Fingers grip this knob to wind a window open, in about eight turns on a 32 mm crank. It is fixed on a steel pin that stands up from the crank's eye, which is 7.5 mm across: 0.5 mm above the eye the pin has a shoulder 4.88 mm across, and from there a knurled end, 4.1 mm over its crests and 11 mm long. Knob and pin turn together. Curtains limit the height to 30 mm above the eye. The hand may push sideways with 100 N, and the knob must neither slip off the fingers nor work loose on the pin. It is always in view, in rooms that can be damp; make 50,000 a year.

The knob widens from 8 mm at the eye to 10.6 mm near its top, so the fingers don't slide off the end. With a shallow dome it is 19.7 mm long, enough for two fingertips and well within the height. The upper rim is rounded by 0.6 mm for comfort.

It is die-cast in zinc and painted. The flare doubles as draft: the casting parts at the widest place and needs no other taper.

A 4 mm hole, reamed for the press fit, goes 15 mm up from below. The 11 mm knurl grips it 0.1 mm tight, and the spare depth takes displaced metal. The hole is narrower than the pin's shoulder, so the knob stops there and stays 0.5 mm off the eye. At the thin end 2 mm of wall is left round the pin, and the closed top hides it.

CAD program (FreeCAD, mm):

```python
"""Knob. z = 0 at its thin end, which sits on the pin's shoulder, 0.5 mm above the eye."""

import math

import FreeCAD as App
import Part
from FreeCAD import Vector

KNOB_D0, KNOB_D1, KNOB_L, KNOB_DOME, KNOB_R = 8, 10.6, 18.5, 1.2, 0.6
KNOB_HOLE = 4
KNOB_HOLE_L = 15


def knob_body():
    top = KNOB_L + KNOB_DOME
    dome_r = ((KNOB_D1 / 2) ** 2 + KNOB_DOME**2) / (2 * KNOB_DOME)
    half_angle = math.atan2(KNOB_DOME, KNOB_D1 / 2)
    dome_mid = Vector(dome_r * math.sin(half_angle), 0, top - dome_r * (1 - math.cos(half_angle)))
    rim = Vector(KNOB_D1 / 2, 0, KNOB_L)
    side = Part.makePolygon([Vector(0, 0, top), Vector(0, 0, 0), Vector(KNOB_D0 / 2, 0, 0), rim])
    dome = Part.Arc(rim, dome_mid, Vector(0, 0, top)).toShape()
    profile = Part.Face(Part.Wire(side.Edges + [dome]))
    body = profile.revolve(Vector(0, 0, 0), Vector(0, 0, 1), 360)
    rim_edges = [e for e in body.Edges if e.CenterOfMass.isEqual(Vector(0, 0, KNOB_L), 1e-4)]
    return body.makeFillet(KNOB_R, rim_edges)


hole = Part.makeCylinder(KNOB_HOLE / 2, KNOB_HOLE_L).fuse(
    Part.makeCone(KNOB_HOLE / 2, 0, 0.3 * KNOB_HOLE, Vector(0, 0, KNOB_HOLE_L))
)
knob = knob_body().cut(hole)

result = knob
Part.show(result)
```
